- Ties the two lift arms of a brush mower together and carries the upper ends of two upright tilt cylinders.
- Datum: midway between the arms, on the line of the cylinders' upper pins.
- Arms: flat vertical plates whose facing sides are 812 mm apart.
- Cylinders: at 300 mm to each side. Each hangs in two 12 mm lugs, 43 mm apart between centres. The lugs are 56 mm high, centred on the pin, and end on a flat vertical face 45 mm behind it.
- Load: each cylinder pushes with up to 57 kN or pulls with 42 kN, vertically, both together.
- Two hose clamps stand on top, 20 mm to the left and 300 mm to the right.
- Outdoors, in mud and brush; 40 a year.

Because the cylinders act ahead of the beam, they twist it as well as bend it. A closed section resists both, so I saw 812 mm of S355 hollow section, 100 high, 60 deep and 8 thick, and weld it between the arms.

Each force acts 106 mm from its arm, which gives 6 kNm and about 125 MPa. It also acts 75 mm ahead of the section's middle. That 4.3 kNm adds 57 MPa of shear.

The lugs set the height. Between its rounded corners the front face is flat for 68 mm, and the 56 mm lugs fit on that with the pins 5 mm above the middle. The 8 mm wall is there for the lugs, which pull on it between the corners. That local stress is the one to test. The flat top takes the hose clamps without brackets.

The part in CadQuery (millimetres):

```python
"""Arm beam, drawn from the middle of its section, which lies 75 mm behind the cylinders' upper pins and 5 mm below them."""

import cadquery as cq

STOUT = 10
CHEEK_IN = 394
CHEEK_OUT = CHEEK_IN + STOUT
ARM_IN = CHEEK_OUT + 2
BEAM_SIZE = (60, 100, 8)  # w, h, wall


def box_tube(w, h, wall, length):
    """A hollow section along x, centred."""
    bore = (
        cq.Workplane("XY")
        .box(length, w - 2 * wall, h - 2 * wall)
        .edges("|X")
        .fillet(wall)
    )
    return cq.Workplane("XY").box(length, w, h).edges("|X").fillet(2 * wall).cut(bore)


result = box_tube(*BEAM_SIZE, 2 * ARM_IN)
```
